First piece of a picking arm: it turns with the shoulder actuator and carries everything beyond.

- Datum: the shoulder's axis and the face of the actuator's output, a 54 mm disc with four M6 threads on a 40 mm circle and a 14 mm bore.
- The disc stands 4 mm proud of the actuator's case, inside the 63 mm hole of the plate that carries the case. This plate doesn't turn with the part, and its front lies 10 mm beyond the output's face.
- Three cables of up to 5.5 mm come out of the bore and must turn away beyond the part without rubbing.
- The arm's middle plane lies 21 mm from the output's face.
- The next piece is a flat plate, square to the arm, 73 mm from the axis. Two M6 screws come through it toward the shoulder, 21 mm to each side of the arm's centre line.
- Torque about the axis: 36 Nm steady, 72 Nm at peak.
- The yaw drive, which turns the whole arm about the vertical, gives up to 72 Nm too. It bends the part sideways when the arm is stretched out level, and twists it when the arm hangs with its elbow bent.
- Outdoors, rain.
- Ten a year, and light, since the arm hangs from ropes.

The load has to step 21 mm sideways from the actuator to the arm's plane and then turn into an end face. One milled block of 6061 does this without a joint.

- A 58 mm boss reaches the output through the plate's hole, 2.5 mm clear all round, and the arm passes the plate's front with a gap of 3 mm. Its recess, 54.04 mm wide and 1.5 mm deep, centres on the disc, so the screws only clamp.
- The four screw heads sit in 7 mm deep counterbores, which leave 22 mm of grip for M6 × 30 screws.
- The 24 mm centre hole is wider than the actuator's bore, so the cables can start to bend inside it.
- The arm is 16 mm thick and about 58 mm wide. Its end has two blind M6 threads, 16 mm deep and 42 mm apart: 72 / 0.042 = 1.7 kN on each, easy for M6. The yaw drive is harder on them: bent sideways, the next plate levers on the edge of the 16 mm face, 8 mm from both screws, so each gets 72 / 0.008 / 2 = 4.5 kN. An M6 of class 8.8, tightened to about 9 kN, bears that, and also the 1.7 kN of shear from the twist.
- A 32 × 28 mm window removes metal from the middle, where it carries least of the torque about the axis. Sideways bending loads the middle as much as the edges, but the two bars beside the window, each 15 mm wide and 16 mm thick, bear it: 72,000 / (2 × 15 × 16² / 6) = 56 MPa, and 6061-T6 yields at about 240 MPa.

It is milled from both sides, drilled and tapped from the end in a third clamping, tumbled and anodised.

CAD program (CadQuery, mm):

```python
"""Shoulder link. The origin is on the shoulder's axis, in the arm's middle plane; x runs along the arm, and z to the actuator, whose output's face is at z = 21."""

import math
import cadquery as cq

ARM_Y = -18
OUTPUT_D = 54
OUTPUT_H = 4
ACTUATOR_BORE = 14
OUTPUT_CIRCLE = 40
PILOT_H = 1.5
SHOULDER_T = 14
LINK_T, LINK_R, LINK_BOSS, LINK_END, LINK_SCREW, LINK_GRIP = 16, 30, 58, 73, 21, 22
LINK_FACE = SHOULDER_T / 2 - OUTPUT_H - ARM_Y
PITCH = {2.5: 0.45, 3: 0.5, 4: 0.7, 5: 0.8, 6: 1, 8: 1.25}
CLEAR = {2.5: 2.9, 3: 3.4, 4: 4.5, 5: 5.5, 6: 6.6}
LEAD_IN = 0.3  # the chamfer on reamed and bored holes


def tangent(point, centre, r, hand):
    """Where a line from point touches the circle."""
    dx, dy = point[0] - centre[0], point[1] - centre[1]
    angle = math.atan2(dy, dx) + hand * math.acos(r / math.hypot(dx, dy))
    return centre[0] + r * math.cos(angle), centre[1] + r * math.sin(angle)


PILOT_D = OUTPUT_D + 0.04
LINK_WINDOW = (LINK_R + 3, LINK_END - 8, -14, 14)


def make_shoulder_link():
    half = LINK_SCREW + 8
    start = tangent((LINK_END, -half), (0, 0), LINK_R, -1)
    end = tangent((LINK_END, half), (0, 0), LINK_R, 1)
    link = (
        cq.Workplane("XY", origin=(0, 0, -LINK_T / 2))
        .moveTo(*start)
        .lineTo(LINK_END, -half)
        .lineTo(LINK_END, half)
        .lineTo(*end)
        .threePointArc((-LINK_R, 0), start)
        .close()
        .extrude(LINK_T)
    )
    boss = cq.Workplane("XY").circle(LINK_BOSS / 2).extrude(LINK_FACE + PILOT_H)
    link = link.union(boss)

    # Bored seat for the actuator's output, with its lead-in
    link = (
        link.faces(">Z").workplane(origin=(0, 0, 0))
        .circle(PILOT_D / 2).cutBlind(-PILOT_H)
        .faces(">Z").edges(cq.selectors.RadiusNthSelector(0)).chamfer(LEAD_IN)
    )

    x0, x1, y0, y1 = LINK_WINDOW
    window = (
        cq.Workplane("XY")
        .box(x1 - x0, y1 - y0, LINK_T)
        .edges("|Z").fillet(7)
        .translate(((x0 + x1) / 2, (y0 + y1) / 2, 0))
    )
    link = link.cut(window)

    # Output screws and the central bore
    link = (
        link.faces("<Z").workplane(origin=(0, 0, 0))
        .polarArray(OUTPUT_CIRCLE / 2, 45, 360, 4)
        .cboreHole(CLEAR[6], 11, LINK_T / 2 + LINK_FACE - LINK_GRIP)
        .faces("<Z").workplane(origin=(0, 0, 0))
        .hole(ACTUATOR_BORE + 10)
    )

    # Tapped holes in the end, with the tap drill running deeper
    for d, depth in ((6, 16), (6 - PITCH[6], 16 + 3 * PITCH[6])):
        link = (
            link.faces(">X").workplane(origin=(LINK_END, 0, 0))
            .pushPoints([(-LINK_SCREW, 0), (LINK_SCREW, 0)])
            .hole(d, depth)
        )
    return link


result = make_shoulder_link()
```
